- A transformer 210 mm wide is bolted between two side plates that are already welded to a common end plate. Their inner faces stand about 211 mm apart.
- This part fills the gap on each side, so that the bolts clamp solid metal and don't bend the plates.
- Transformer side: flat, 186 × 140 mm. Datum is its lower corner at the end away from the robot, x toward the robot, y up.
- M12 bolts at (18, 20), (18, 112), (111, 20) and (111, 112).
- 10 mm dowels at (18, 68) and (111, 68).
- The gap varies from one welded frame to the next.
- Water may run down the joint.
- 600 a year.

The gap is 211 − 210 = 1 mm, so each side nominally takes 0.5 mm. Welding scatters that figure, so the thickness is picked from shim stock to suit each frame, and only the outline stays fixed. Stainless 304 doesn't rust in a wet joint, and a laser cuts it without a tool.

The sheet is 122 × 130 mm and surrounds all four bolts, so the clamping force passes straight through it. It stays 4 mm or more inside the transformer's edges, and its corners are rounded 3 mm.

All six holes are 13.5 mm. That clears the M12 bolts, and it leaves 1.75 mm round the 10 mm dowels. The shim must not locate anything, because the dowels do that between plate and transformer.

The model, in build123d:

```python
"""Shim.

The origin lies off the part: the brief's datum corner is at (70, -380). Here x runs away from the robot, against the brief's x; y is up in both.
"""

from build123d import *

SHIM_T, SHIM_X, SHIM_Y = 0.5, (-56, 66), (-376, -246)       # chosen to suit the welded bracket
SIDE_BOLTS = [(x, y) for x in (-41, 52) for y in (-268, -360)]
SIDE_DOWELS = [(-41, -312), (52, -312)]
CLEAR = {3: 3.4, 4: 4.5, 5: 5.5, 6: 6.6, 8: 9, 10: 11, 12: 13.5}


def rounded(corners, *plane):
    """A polygon of corners (x, y) or (x, y, radius)."""
    with BuildSketch(*plane, mode=Mode.PRIVATE) as sketch:
        points = [corner[:2] for corner in corners]
        area = sum(a[0] * b[1] - a[1] * b[0] for a, b in zip(points, points[1:] + points[:1]))
        Polygon(*(points if area > 0 else points[::-1]), align=None)
        for x, y, radius in [corner for corner in corners if len(corner) == 3]:
            fillet(sketch.vertices().sort_by_distance((x, y, 0))[0], radius)
    return sketch.sketch


with BuildPart() as shim:
    with BuildSketch():
        add(rounded([(x, y, 3) for x, y in zip(SHIM_X + SHIM_X[::-1], sorted(2 * SHIM_Y))]))
        with Locations(*SIDE_BOLTS, *SIDE_DOWELS):
            Circle(CLEAR[12] / 2, mode=Mode.SUBTRACT)
    extrude(amount=SHIM_T)

result = shim.part
```
